Needed: the end rib of a drone's wing, 20 a year. A removable winglet plugs in through it.

Datum: the leading edge at this rib, on the parting plane; distances aft.
- Inside of the skins, above/below: 9.6/6.1 mm at 17; 12/8.3 at 48; 9.2/7.8 at 86; 6.1/6.4 at 110.
- A strip fills the nose to 6.5 mm.
- Spar at 48: a 1.5 mm web, slotted from below to 2 mm under the parting, with 6 x 1 mm caps.
- Rear web at 110, slotted from below to the parting. Behind it an elevon needs the space above a line falling to the lower skin at 119.
- Stringers 2 x 4 mm end here at both skins, at 31, 71 and 90.
- Winglet: a 7 mm tube at 53 and a 4 mm pin at 19, both 2 mm above the parting; a tab 9 wide and 7.5 high on the lower skin at 100. All run parallel to the spar, swept 21.7 degrees. The tube is fixed in the wing, and the winglet's 5 mm rod slides in it; on its axis the tube ends 0.4 mm short of the rib's outer face.
- A tip strike puts 80 N on the tube.

The rib must hold the tube under a strike and set the winglet's angle. Birch plywood, 1.5 mm thick and laser-cut, does both: the three winglet openings are cut together with the outline, so their spacing needs no jig. The 7 mm tube bears on only 1.1 mm of that thickness, so 80 N gives 80/(7 x 1.1) = 10.4 MPa, about half of the 20 MPa that birch plywood takes in its plane.

All three members cross the rib at 21.7 degrees, so their openings are longer than they are high. The tube's is 8.3 x 7.1 mm and the pin's 5.2 x 4.2 mm. The tab's is open at the bottom, since the tab lies on the lower skin. The tube's opening runs into the spar slot, and the tube can be bonded against the web.

I cut no lightening holes. The rib is only 20 mm deep at the spar, and the winglet already takes three openings from it.

Notches take the caps and the six stringer ends. Behind the rear web only a low sloping foot goes on, clear of the elevon.

The model, in FreeCAD:

```python
"""Tip rib. X runs aft from the drone's nose, with the leading edge at this rib at X = 503.2; Y runs up from the parting plane, and Z = 0 is the middle of the plywood.
"""

import math
import FreeCAD as App
import Part
from FreeCAD import Vector

UP, DOWN = 1, -1
BOND = 0.1  # glue line
PLAY = 0.3  # tab in a slot
ROOT_X, SEAM_X = 240, 750
ROOT_ROW = (266, 564, 26, 15, 0.28, 0.31)
SEAM_ROW = (504, 676, 13, 9, 0.28, 0.31)  # less camber than the root: aerodynamic washout
FOIL_CROWN = 0.26
FOIL_TAPER = 0.55
REFLEX = 0.07  # slope by which the mean line turns up at the tail; with it the wing trims at 18 m/s with its elevons in line
EDGE_HALF = 0.4  # half of the trailing edge's thickness
SKIN = 0.75
COVER_T = SKIN + BOND  # hatch and covers lie flush on frames under the skin
LAP_W = 12
LAP_T = 1
LAP_THROAT = 0.88
TIP_ROD_Z = 2
SLEEVE_D = 7
TIP_TAB_CHORD = 0.58
TIP_TAB_SIZE = (15, 9, 7.5)
TIP_PIN_CHORD = 0.11
TIP_PIN_D = 4
PLY = 1.5
SPAR_CHORD, REAR_WEB_CHORD = 0.28, 0.64
CAP_W = 6
CAP_T = 1
MID_RIB_X = 295
TIP_RIB_X = SEAM_X - 1 - PLY / 2
LAP_Z = -2  # height at which rib and web lap
STRINGER_W, STRINGER_H = 2, 4
NOSE_LINE, MID_LINES = 0.18, (0.41, 0.525)
HINGE_CHORD = 0.72


def panel_row(x):
    return [a + (b - a) * (x - ROOT_X) / (SEAM_X - ROOT_X) for a, b in zip(ROOT_ROW, SEAM_ROW)]


def foil(t, high, crown):
    """Height of one side of a section at t, the root of the chord fraction: high at the crown, EDGE_HALF at the tail."""
    shift = crown * (1 - FOIL_CROWN) / (FOIL_CROWN * (1 - crown))
    shape = lambda r: r * (1 - r * r) * (1 - FOIL_TAPER * r * r)
    return (high - EDGE_HALF * crown ** 5) * shape(t / math.sqrt(t * t + shift * (1 - t * t))) / shape(math.sqrt(FOIL_CROWN)) + EDGE_HALF * t ** 10


def reflex(t, chord):
    """How far the mean line dips ahead of the tail."""
    return REFLEX * chord * t ** 6 * (1 - t * t)


def spot(x, t, side):
    nose, tail, top, belly, top_crown, belly_crown = panel_row(x)
    high, crown = (top, top_crown) if side == UP else (belly, belly_crown)
    return Vector(x, nose + (tail - nose) * t * t, side * foil(t, high, crown) - reflex(t, tail - nose))


def outward(x, t, side):
    along = spot(x, t + 1e-4, side) - spot(x, t - 1e-4, side)
    across = spot(x + 0.01, t, side) - spot(x - 0.01, t, side)
    return across.cross(along).normalize() * side


def under(x, t, side, wall):
    """The point of the section at x that lies a wall's thickness under the skin."""
    n = outward(x, t, side)
    return spot(x, t, side) - Vector(0, n.y, n.z) * (wall / (n.y ** 2 + n.z ** 2))


def skin_z(x, y, side, wall):
    nose, tail = panel_row(x)[:2]
    t = math.sqrt(max(y - nose, 0) / (tail - nose))
    for _ in range(6):
        t = math.sqrt(max(t * t + (y - under(x, t, side, wall).y) / (tail - nose), 0))
    return under(x, t, side, wall).z


def chord_y(x, fraction):
    """y of a straight line along the panel, at a fraction of its chord."""
    nose, tail = panel_row(x)[:2]
    return nose + (tail - nose) * fraction


def curve(points):
    spline = Part.BSplineCurve()
    spline.interpolate(Points=points, Parameters=[float(k) for k in range(len(points))])
    return spline.toShape()


SPAR_SWEEP = math.atan(chord_y(1, SPAR_CHORD) - chord_y(0, SPAR_CHORD))
REAR_SWEEP = math.atan(chord_y(1, REAR_WEB_CHORD) - chord_y(0, REAR_WEB_CHORD))


def line_z(x, fraction, side, wall):
    """Height under the skin along such a line, run on straight into the body."""
    a, b = (skin_z(at, chord_y(at, fraction), side, wall) for at in (MID_RIB_X, SEAM_X))
    return a + (b - a) * (x - MID_RIB_X) / (SEAM_X - MID_RIB_X)


def spar_z(x, side, depth=0.0):
    return line_z(x, SPAR_CHORD, side, SKIN + BOND + depth)


def stringer_z(x, fraction, side, depth):
    return line_z(x, fraction, side, COVER_T + BOND) - side * depth


def tip_tab_place():
    """Origin, X and Z on the inside of the lower skin, at the seam: X inboard along the spar, Z up."""
    ends = [(SEAM_X - u * math.cos(SPAR_SWEEP), chord_y(SEAM_X, TIP_TAB_CHORD) - u * math.sin(SPAR_SWEEP)) for u in (0, TIP_TAB_SIZE[0])]
    start, end = [Vector(x, y, skin_z(x, y, DOWN, COVER_T)) for x, y in ends]
    way = (end - start).normalize()
    up = outward(SEAM_X, math.sqrt(TIP_TAB_CHORD), DOWN) * -1
    return start, way, (up - way * way.dot(up)).normalize()


def crossing(start, way, x):
    """y and z at which a line from start passes x."""
    p = start + way * ((x - start.x) / way.x)
    return p.y, p.z


TIP_TAB, TIP_TAB_X, TIP_TAB_Z = tip_tab_place()
TIP_WAY = TIP_TAB_X * -1  # the port winglet slides off this way
TIP_ROD = Vector(SEAM_X, chord_y(SEAM_X, SPAR_CHORD) + (PLY + SLEEVE_D + BOND) / 2 / math.cos(SPAR_SWEEP), TIP_ROD_Z)
TIP_PIN = Vector(SEAM_X, chord_y(SEAM_X, TIP_PIN_CHORD), TIP_ROD_Z)


def lap_faces(x):
    """Points of the lap's outer and inner face, from below to above."""
    def flank(side):
        t = 0.1
        for _ in range(12):
            t *= math.sqrt(LAP_W / 2 / (spot(x, t, side) - spot(x, 0, side)).Length)
        return [under(x, t * k / 4, side, COVER_T) for k in range(5)]
    outer = flank(DOWN)[:0:-1] + flank(UP)
    return outer, [Vector(x, p.y - LAP_T / outward(x, 0, UP).y, p.z * LAP_THROAT) for p in outer]


def rib_z(x, y, side):
    return side * min(side * skin_z(face, y, side, COVER_T) for face in (x - PLY / 2, x + PLY / 2))


def slot_width(width, sweep):
    """The slot that a rib and a swept member leave for each other."""
    return width / math.cos(sweep) + PLY * math.tan(sweep) + BOND


def notch(y, z0, z1, width):
    """A rectangle centred on y, from z0 to z1."""
    return Part.makePlane(width, abs(z1 - z0), Vector(y - width / 2, min(z0, z1), 0))


def round_slot(y, z, length, d):
    """A round-ended slot centred on y and z."""
    r, a = d / 2, (length - d) / 2
    edges = [
        Part.LineSegment(Vector(y - a, z - r, 0), Vector(y + a, z - r, 0)),
        Part.Arc(Vector(y + a, z - r, 0), Vector(y + a + r, z, 0), Vector(y + a, z + r, 0)),
        Part.LineSegment(Vector(y + a, z + r, 0), Vector(y - a, z + r, 0)),
        Part.Arc(Vector(y - a, z + r, 0), Vector(y - a - r, z, 0), Vector(y - a, z - r, 0)),
    ]
    return Part.Face(Part.Wire([e.toShape() for e in edges]))


x = TIP_RIB_X

nose = max(p.y for p in lap_faces(x + PLY / 2)[1]) + BOND / 2
spar, web, hinge = (chord_y(x, f) for f in (SPAR_CHORD, REAR_WEB_CHORD, HINGE_CHORD))
web_slot = slot_width(PLY, REAR_SWEEP)
ends = {UP: web - web_slot / 2, DOWN: hinge - 5}


def edge_points(side):
    """Points of the rib's edge under the skin, from nose to tail."""
    ys = [nose + (ends[side] - nose) * (k / 16 + 2 * (k / 16) ** 2) / 3 for k in range(17)]
    return [Vector(y, rib_z(x, y, side), 0) for y in ys]


lower, upper = edge_points(DOWN), edge_points(UP)[::-1]
step = Part.makePolygon([
    lower[-1],
    lower[-1] + Vector(0, 1, 0),
    Vector(web + web_slot / 2, 0, 0),
    Vector(ends[UP], 0, 0),
    upper[0],
])
profile = Part.Face(Part.Wire([curve(lower), *step.Edges, curve(upper), Part.makeLine(upper[-1], lower[0])]))

cuts = []
for side in (UP, DOWN):  # notches for the caps
    cuts.append(notch(spar, spar_z(x + PLY, side, CAP_T), side * 60, slot_width(CAP_W, SPAR_SWEEP)))
cuts.append(notch(spar, LAP_Z, spar_z(x, UP), slot_width(PLY, SPAR_SWEEP)))

for line in (NOSE_LINE, *MID_LINES):
    sweep = math.atan(chord_y(1, line) - chord_y(0, line))
    for side in (UP, DOWN):
        z = stringer_z(x, line, side, STRINGER_H + BOND / 2)
        cuts.append(notch(chord_y(x, line), z, z + side * 2 * STRINGER_H, slot_width(STRINGER_W, sweep)))

for start, d in [(TIP_ROD, SLEEVE_D + BOND), (TIP_PIN, TIP_PIN_D + 2 * BOND)]:
    y, z = crossing(start, TIP_WAY, x)
    cuts.append(round_slot(y, z, slot_width(d, SPAR_SWEEP), d))

top = TIP_TAB + TIP_TAB_X * ((SEAM_X - x) / math.cos(SPAR_SWEEP)) + TIP_TAB_Z * (TIP_TAB_SIZE[2] + 2 * BOND)
lean = TIP_TAB_Z.cross(TIP_TAB_X)
angle = math.degrees(math.atan(lean.z / lean.y * math.cos(SPAR_SWEEP) ** 2))
tab_notch = notch(0, -20, 0, slot_width(TIP_TAB_SIZE[1] + PLAY, SPAR_SWEEP))
tab_notch.Placement = App.Placement(Vector(top.y, top.z, 0), App.Rotation(Vector(0, 0, 1), angle))
cuts.append(tab_notch)

for tool in cuts:
    profile = profile.cut(tool)

plate = profile.extrude(Vector(0, 0, PLY / 2)).fuse(profile.extrude(Vector(0, 0, -PLY / 2)))

result = plate.removeSplitter()
Part.show(result)
```
